Six signal wires leave a transformer's tank through a screwed-in feedthrough on the cover. This part keeps the oil in and the rain out at that joint.

- Datum: the feedthrough's axis and the cover's flat top face.
- The feedthrough's underside is 90 mm across. It has a groove 76 mm outside, 44 mm inside and 3 mm deep.
- An M36 x 2 thread pulls the underside down until it meets the cover.
- Inside: mineral oil up to 100 °C, from full vacuum during filling to 0.55 bar above the air.
- Outside: weather down to -25 °C.
- It must go in by hand, without adhesive.
- 40 a year.

The thread stops when the two faces meet, so the groove depth alone sets the squeeze. A flat ring of 4 mm nitrile in a 3 mm groove is squeezed by a quarter, whoever tightens it. Nitrile stands hot mineral oil, and a flat ring can be cut from sheet, so forty a year need no mould.

The outside is 76 mm, against the groove's outer wall, which backs the ring when the oil pushes outward. Rubber doesn't shrink in volume, so it needs somewhere to go. I make the hole 56 mm, which leaves 6 mm free towards the groove's inner wall. The ring holds 8.3 cm³ and the groove 9.0 cm³, so the faces can close. The band of 10 mm is wide enough to lie flat while the feedthrough is turned down on it.

The model, in OpenSCAD:

```openscad
// Feedthrough gasket.

$fn = 192;

GASKET_T = 4;
GASKET_SPREAD = 3;
FEEDTHROUGH_GROOVE = [76, 44];

outside = FEEDTHROUGH_GROOVE[0];
inside = FEEDTHROUGH_GROOVE[1] + 4 * GASKET_SPREAD;
height = GASKET_T;

linear_extrude(height = height)
    difference() {
        circle(d = outside);
        circle(d = inside);
    }
```
